The last wheel of a steering servo turns the horn. Datum: underside of its teeth, on the axis, z up, mm.

- A 10-tooth steel pinion drives it 3.5 : 1. Module 0.4, 20°, shift +0.4, centres 9.0, z -0.25 to 4.1. At neutral it stands 24° anticlockwise from the sensor's flat, seen from above. Above the pinion, on the same axis, is a wheel 10.6 across.
- Bearings 6x10x3 have undersides at z -0.5 and 9.1. The lower one's bore sits on a fixed post, the upper one's outside in the roof.
- A coupler for the angle sensor, 4.8 across with a flat 1.9 from the axis, fills z 2.65 to 5.85. It enters from below.
- An O-ring 4.8x0.8 seals in a 6.2 hole, z 12.75 to 14.
- Horn: 25-tooth spline 5.9 across, z 14.3 to 17.65, M3 screw.
- Fixed stops, from z 6.9 up, must catch it 90° either side of neutral.

It carries 0.70 N m, and 59 N sideways at z 16.15. Splashes reach its top. Yearly need: 30,000.

Teeth, spline, stop and sensor socket must keep their angles to each other, so they are one piece. Metal injection moulding forms them together in stainless 420, which hardens and resists splashes. Turning adds the seal groove and the M3 thread. After hardening, the two bearing seats are ground to 5.992 and 9.99.

The ratio gives 35 teeth. They are 3.7 wide, so they end under the wheel above. The 6.8 mm hub passes that wheel with 0.3 to spare.

The lower bearing lies inside the teeth, with 1.3 mm of steel between its seat and their roots.

The stop lug is 2.4 wide and rises to z 8.8, just under the upper bearing. It stands on three filled tooth gaps opposite the sensor's flat, and these never come round to the pinion.

The weakest section of the shaft is the 4.9 mm neck of the groove, round the M3 hole. At 0.70 N m it sees 16 x 700 x 4.9 / (π x (4.9⁴ - 3⁴)) = 35 MPa of shear, which is low for this steel.

The teeth are loaded harder. At their pitch radius of 7 mm, 0.70 N m is 100 N. If one tooth takes it all at its tip, 0.9 mm above a root 0.62 mm thick, the root sees 6 x 100 x 0.9 / (3.7 x 0.62²) = 380 MPa in bending. Hardened 420 yields at about 1200 MPa, so they hold.

The model, in build123d:

```python
"""Output gear."""

import math
from build123d import *

DRAFT = 0.6
LEAD_IN = 0.3
MESHES = [(0.3, 10, 37, 0.07), (0.3, 10, 36, 0.06), (0.3, 10, 34, 0.06), (0.4, 10, 35, 0.04)]  # the backlash comes off the wheel's teeth
PRESSURE_ANGLE, SHIFT, ROOT_FILLET = 20, 0.4, 0.3  # profile shift, plus on pinions and minus on wheels, and root radius, both in modules


def toward(start, angle, distance):
    return start[0] + distance * math.cos(math.radians(angle)), start[1] + distance * math.sin(math.radians(angle))


OUTPUT_Z, OUTPUT_FACE = 11.8, 3.7
UPPER_Z = 20.9
LOWER_Z = 11.3
BEARING = (6, 10, 3)  # MR106ZZ: bore, outside, width
HUB_D, HUB_TOP = 6.8, UPPER_Z - OUTPUT_Z
JOURNAL_D, POCKET_D, POCKET_TOP = BEARING[0] - 0.008, BEARING[1] - 0.01, LOWER_Z + BEARING[2] - OUTPUT_Z  # g6 and N7
SPLINE_D, SPLINE_TEETH, SPLINE_FROM, SPLINE_TOP, SPLINE_CHAMFER = 5.9, 25, 14.3, 17.65, (0.6, 0.7)  # the standard 25-tooth servo spline
SPLINE_ROOT_D, SPLINE_LAND, SPLINE_RUN_OUT = 5.3, 0.1, 0.35
HORN_SCREW, HORN_THREAD, HORN_TAP_DRILL, HORN_DRILLED, HORN_MOUTH = 3, 5, 2.5, 6.6, 3.3  # M3
GLAND_D = 4.9
GLAND_W = 1.1
GLAND_FROM = 12.7
UNDERCUT_D, UNDERCUT = 8.8, 0.15  # keeps the gear off the lower bearing's inner ring
SOCKET_D, SOCKET_FLAT, COUPLER_L, CORED_D, CORED_TOP = 4.8, 1.9, 3.2, 3.5, 8.6  # one flat outside the coupler and one inside: it fits one way only. Its gate stands free in the cored hole
LUG_R = 7.1
LUG_W = 2.4
LUG_TOP = 8.8
LUG_GAPS = 3
LEAN = math.tan(math.radians(DRAFT))


def level(z):
    return Plane.XY.offset(z)


def drafted(sketch, height, angle=DRAFT):
    """A level sketch extruded up or down by height; it narrows on its way, or widens if the angle is negative."""
    way = (0, 0, math.copysign(1, height))
    prisms = []
    for outline in sketch.faces():
        with BuildPart() as prism:
            extrude(outline, abs(height), dir=way)
            draft([face for face in prism.faces() if abs(face.normal_at().Z) < 0.1], Plane(outline.center(), z_dir=way), angle)
        prisms.append(prism.part)
    return prisms


def turned(*corners, at=(0, 0)):
    """Half a section of (radius, z) corners, for a revolve about the upright axis through at."""
    with BuildSketch() as half:
        Polygon(*corners, align=None)
    return Pos(*at) * (Plane.XZ * half.sketch)


def flatted(d, flat):
    """A circle with one flat, so far from its centre on +x."""
    with BuildSketch() as outline:
        Circle(d / 2)
        with Locations((flat, 0)):
            Rectangle(d, d, align=(Align.MIN, Align.CENTER), mode=Mode.SUBTRACT)
    return outline.sketch


def wheel(mesh):
    return MESHES[mesh][0], MESHES[mesh][2], -SHIFT, MESHES[mesh][3]


def tip_r(module, teeth, shift, thinning):
    return module * (teeth / 2 + 1 + shift)


def toothed(module, teeth, shift, thinning):
    """The outline of an involute gear with a tooth on +x and rounded roots."""
    pitch, pressure = module * teeth / 2, math.radians(PRESSURE_ANGLE)
    base, root, tip = pitch * math.cos(pressure), pitch + module * (shift - 1.25), tip_r(module, teeth, shift, thinning)
    involute = lambda a: math.tan(a) - a
    thick = module * (math.pi / 2 + 2 * shift * math.tan(pressure)) - thinning
    half = lambda r: math.degrees(thick / (2 * pitch) + involute(pressure) - involute(math.acos(min(base / r, 1))))
    start, step, edges = max(base, root), 360 / teeth, []
    for k in range(teeth):
        on = lambda r, side, more=0: toward((0, 0), k * step + side * half(r) + more, r)
        for side in (-1, 1):
            edges.append(Edge.make_three_point_arc(on(start, side), on((start + tip) / 2, side), on(tip, side)))
            if root < base:
                edges.append(Edge.make_line(on(root, side), on(base, side)))
        edges.append(Edge.make_three_point_arc(on(tip, -1), on(tip, 0), on(tip, 1)))
        edges.append(Edge.make_three_point_arc(on(root, 1), on(root, 0, step / 2), on(root, -1, step)))
    with BuildSketch() as outline:
        add(Face(Wire(edges)))
        fillet([corner for corner in outline.vertices() if math.hypot(corner.X, corner.Y) < root + 0.001], ROOT_FILLET * module)
    return outline.sketch


def spline():
    """The serration as the mould leaves it, with a trace of draft, its chamfer and its run-out."""
    r, (across, high) = SPLINE_D / 2, SPLINE_CHAMFER
    with BuildPart() as teeth:
        for z in (SPLINE_FROM, SPLINE_TOP):
            with BuildSketch(level(z)):
                Polygon(*[toward((0, 0), (k + part) * 360 / SPLINE_TEETH + side * math.degrees(SPLINE_LAND / d), d / 2 - (z - SPLINE_FROM) * LEAN / 2)
                          for k in range(SPLINE_TEETH) for part, d in ((0, SPLINE_D), (0.5, SPLINE_ROOT_D)) for side in (-1, 1)], align=None)
        loft(ruled=True)
        revolve(turned((r - across, SPLINE_TOP), (r + across, SPLINE_TOP), (r + across, SPLINE_TOP - 2 * high)), Axis.Z, mode=Mode.SUBTRACT)
        revolve(turned((0, SPLINE_FROM), (r + 0.01, SPLINE_FROM), (SPLINE_ROOT_D / 2 - 0.05, SPLINE_FROM + SPLINE_RUN_OUT), (0, SPLINE_FROM + SPLINE_RUN_OUT)), Axis.Z)
    return teeth.part


def output_blank(stock=0.0):
    """The output gear as it is moulded, with so much stock on journal and bearing pocket for the grinder."""
    journal, pocket, lean, gap = JOURNAL_D / 2 + stock, POCKET_D / 2 - stock, stock / 2, 360 / MESHES[3][2]
    with BuildPart() as gear:
        with BuildSketch():
            Circle(tip_r(*wheel(3)) - 0.02)
            Polygon((0, 0), *[toward((0, 0), 180 + way * gap * LUG_GAPS / 2, 2 * LUG_R) for way in (-1, 1)], align=None, mode=Mode.INTERSECT)
            add(toothed(*wheel(3)))
        extrude(amount=OUTPUT_FACE)
        revolve(turned((0, OUTPUT_FACE), (HUB_D / 2 + 0.04, OUTPUT_FACE), (HUB_D / 2, HUB_TOP), (journal + lean, HUB_TOP), (journal, SPLINE_FROM - 0.15), (SPLINE_D / 2 + 0.01, SPLINE_FROM), (0, SPLINE_FROM)), Axis.Z)
        add(spline())
        with BuildSketch(level(OUTPUT_FACE), mode=Mode.PRIVATE) as lug:
            Rectangle(LUG_R, LUG_W, align=(Align.MAX, Align.CENTER))
        add(drafted(lug.sketch, LUG_TOP - OUTPUT_FACE))
        ceiling = POCKET_TOP + UNDERCUT
        revolve(turned((0, 0), (POCKET_D / 2 + LEAD_IN / 2, 0), (pocket, LEAD_IN + 2 * stock), (pocket, POCKET_TOP), (UNDERCUT_D / 2, POCKET_TOP), (UNDERCUT_D / 2, ceiling),
                       (CORED_D / 2 + 0.05, ceiling), (CORED_D / 2, CORED_TOP), (0, CORED_TOP)), Axis.Z, mode=Mode.SUBTRACT)
        extrude(level(ceiling) * flatted(SOCKET_D, SOCKET_FLAT), COUPLER_L, mode=Mode.SUBTRACT)
    return gear.part


cone = HORN_TAP_DRILL / 2 / math.tan(math.radians(70))
horn_hole = [(0, 0), (HORN_MOUTH / 2, 0), (HORN_SCREW / 2, (HORN_MOUTH - HORN_SCREW) / 2), (HORN_SCREW / 2, HORN_THREAD), (HORN_TAP_DRILL / 2, HORN_THREAD), (HORN_TAP_DRILL / 2, HORN_DRILLED), (0, HORN_DRILLED + cone)]
with BuildPart() as gear:
    add(output_blank())
    revolve(turned(*[(r, SPLINE_TOP - depth) for r, depth in horn_hole]), Axis.Z, mode=Mode.SUBTRACT)
    with BuildSketch(Plane.XZ):
        with Locations((GLAND_D / 2, GLAND_FROM)):
            Rectangle(1, GLAND_W, align=Align.MIN)
    revolve(axis=Axis.Z, mode=Mode.SUBTRACT)

result = gear.part
```
